Eight M6 screws hold a thin steel cup to a hub, and this part spreads their load over the cup's floor, which is the datum. The screws stand on a 30 mm circle with heads 10 mm across, and each pulls with about 17 kN. Four 3 mm pins on a 26 mm circle, midway between screws, end 2 mm above the floor and must be kept from rising further. The hub's 19.98 mm pilot rises 1 mm above the floor and then tapers. Under the floor a boss supports it out to 40 mm across; beyond that the floor is 0.4 mm thick and flexes at every turn of the input. The space is greased, and the yearly number is 5,000.

With 17 kN under each head, the part must be stiff, flat and hard enough not to dent, so it is turned from tempered 42CrMo4 bar, drilled and ground flat under the heads.

It is a plain ring, 41 mm across, because the heads reach out to 40 mm. A thickness of 2 mm brings its top level with the pins' ends. The heads overlap the pins there, since the centres are 5.8 mm apart and the radii add up to 6.5 mm, so no pin can rise.

The lower outer edge has a 0.8 mm radius. Contact therefore ends at 39.4 mm across, inside the boss's edge, and no sharp corner works on the flexing floor. The 20.1 mm bore drops over the pilot. The screws pass through 6.4 mm holes and the pins through 3.4 mm holes, so the disc carries none of the pins' load.

The model, in FreeCAD:

```python
"""Clamp disc."""

import math
import FreeCAD as App
import Part
from FreeCAD import Vector

EDGE = 0.3  # broken edges
CSK = 0.3  # a hole's mouth is this much wider than the hole
BOSS_BORE = 20
CUP_PCD, CUP_SCREWS = 30, 8
CUP_SCREW = (6, 22)  # thread and length
PIN_PCD = 26
PINS = 4
PIN_ANGLE = 67.5  # from a cup screw
PIN_D = 3
DISC_D, DISC_H, DISC_ROUND = 41, 2, 0.8
DISC_BORE = BOSS_BORE + 0.1
CLEARANCE = {3: 3.4, 6: 6.4}


def rims(shape, *corners):
    """The circular edges about the axis at these (diameter, height) corners."""
    circles = [e for e in shape.Edges if isinstance(e.Curve, Part.Circle) and math.hypot(e.Curve.Center.x, e.Curve.Center.y) < 1e-4]
    return [e for e in circles for d, z in corners if abs(2 * e.Curve.Radius - d) < 1e-4 and abs(e.Curve.Center.z - z) < 1e-4]


def polar(radius, count, start, z):
    """Points at height z, evenly spaced on a circle about the axis."""
    angles = [math.radians(start + i * 360 / count) for i in range(count)]
    return [Vector(radius * math.cos(a), radius * math.sin(a), z) for a in angles]


disc = Part.makeCylinder(DISC_D / 2, DISC_H)
disc = disc.cut(Part.makeCylinder(DISC_BORE / 2, DISC_H + 2, Vector(0, 0, -1)))
disc = disc.makeFillet(DISC_ROUND, rims(disc, (DISC_D, 0)))  # the cup's floor flexes under this edge
disc = disc.makeChamfer(EDGE, rims(disc, (DISC_D, DISC_H), (DISC_BORE, 0)))

holes = [Part.makeCylinder(CLEARANCE[CUP_SCREW[0]] / 2, DISC_H + 2, p) for p in polar(CUP_PCD / 2, CUP_SCREWS, 0, -1)]
holes += [Part.makeCylinder(CLEARANCE[PIN_D] / 2, DISC_H + 2, p) for p in polar(PIN_PCD / 2, PINS, PIN_ANGLE, -1)]
for hole in holes:
    disc = disc.cut(hole)

# 90 degree countersinks, as deep as their radius
mouth = (CLEARANCE[CUP_SCREW[0]] + CSK) / 2
for p in polar(CUP_PCD / 2, CUP_SCREWS, 0, DISC_H - mouth):
    disc = disc.cut(Part.makeCone(0, mouth, mouth, p))

result = disc
Part.show(result)
```
